Connect a track sprocket to its drive shaft. Positions run outward from the outer face of the shaft's outer bearing.

- Shaft: 25 mm, with an 8 × 7 × 56 mm parallel key; it ends at 61.5 mm. A 34 mm cap and an M10 screw on its end clamp this part against the bearing's inner ring.
- Seal: 35 mm lip, running on this part between 2 and 9 mm.
- Fixed bearing housing: 68 mm outside, ending at 9 mm.
- Sprocket: 10 mm plate with its mid-plane at 47 mm, a 46.3 mm bore and six 9 mm holes on a 66 mm circle. It wears and is replaced from outside.
- Torque: 67 N·m continuous, 135 N·m peak, both ways.
- Mud and water up to the seal.
- Two per robot, 80 a year.

One turned C45 piece does four jobs along its 62 mm: seal track, key seat, sprocket flange and spacer.

At 135 N·m the key pushes with 135 / 0.0125 = 10.8 kN. Over 48 mm of straight flank and 3 mm of height that is 75 MPa, so the hub takes the full 56 mm key. The keyway is broached right through, so it also passes under the seal, and bare clamped faces alone would let water seep along it to the bearing. At assembly the cap and the screw's head are therefore bedded in neutral-cure silicone sealant, and the screw is tightened while this is wet. A new sprocket passes over the 34 mm cap, so the sealant is renewed only when the cap has been off.

The first 12 mm is a 35 mm nose for the seal. The body then steps up to 46 mm, 3 mm clear of the housing. The flange is 86 mm across and 10 mm thick, with its face at 42 mm. Beyond it the 46 mm body continues and centres the sprocket. Six M8 threads in the flange let the sprocket come off outward; each carries about 0.7 kN at peak.

The hub ends 0.5 mm beyond the shaft, so the cap clamps it and not the shaft. The thin spot is the nose, where about 1.2 mm remains over the keyway's corners, and only 0.7 mm at its chamfered end.

CAD program (build123d, mm):

```python
"""Sprocket hub."""

from functools import cache
from build123d import *

BEARINGS = {"6002": (15, 32, 9), "6005": (25, 47, 12), "6205": (25, 52, 15)}  # bore, outside, width
TRACK_X = 430
SPROCKET_T = 10
HUB_NOSE_D, HUB_D, HUB_FLANGE_D, HUB_FLANGE_T, HUB_PCD, HUB_SCREWS = 35, 46, 86, 10, 66, 6
OUTER_BEARING_X = 368
HUB_X, HUB_END_X = OUTER_BEARING_X + BEARINGS["6205"][2], 445
SHAFT_D = 25
KEY_W = 8
KEY_HUB_DEPTH = 3.3


def outline(points):
    """A polygon; a third figure rounds that corner."""
    with BuildSketch() as sketch:
        with BuildLine():
            Polyline(*[p[:2] for p in points], close=True)
        make_face()
        for x, y, radius in (p for p in points if len(p) == 3):
            fillet(sketch.vertices().sort_by_distance((x, y, 0))[0], radius)
    return sketch.sketch


def turned(profile):
    """A body of revolution about z from (diameter, z) corners; a third figure rounds that corner."""
    with BuildPart() as body:
        revolve(Plane.XZ * outline([(p[0] / 2, *p[1:]) for p in profile]), Axis.Z)
    return body.part


HUB_L, HUB_FACE, HUB_BORE = HUB_END_X - HUB_X, TRACK_X - SPROCKET_T / 2 - HUB_X, SHAFT_D
HUB_OUTSIDE = [(HUB_NOSE_D - 1, 0), (HUB_NOSE_D, 1.5), (HUB_NOSE_D, 12), (HUB_D, 12), (HUB_D, HUB_FACE - HUB_FLANGE_T, 2), (HUB_FLANGE_D, HUB_FACE - HUB_FLANGE_T),
               (HUB_FLANGE_D, HUB_FACE), (HUB_D, HUB_FACE), (HUB_D, HUB_L - 1), (HUB_D - 2, HUB_L)]
HUB_INSIDE = [(HUB_BORE + 1, HUB_L), (HUB_BORE, HUB_L - 0.5), (HUB_BORE, 0.5), (HUB_BORE + 1, 0)]


@cache
def make_sprocket_hub():
    """Its keyway runs on under the seal, so the cap and the screw's head are bedded in sealant, which is not drawn."""
    with BuildPart() as hub:
        add(turned(HUB_OUTSIDE + HUB_INSIDE))
        with PolarLocations(HUB_PCD / 2, HUB_SCREWS, 30):
            Hole(4)  # M8
        Box(SHAFT_D / 2 + KEY_HUB_DEPTH, KEY_W, HUB_L, align=(Align.MIN, Align.CENTER, Align.MIN), mode=Mode.SUBTRACT)
    return hub.part


result = make_sprocket_hub()
```
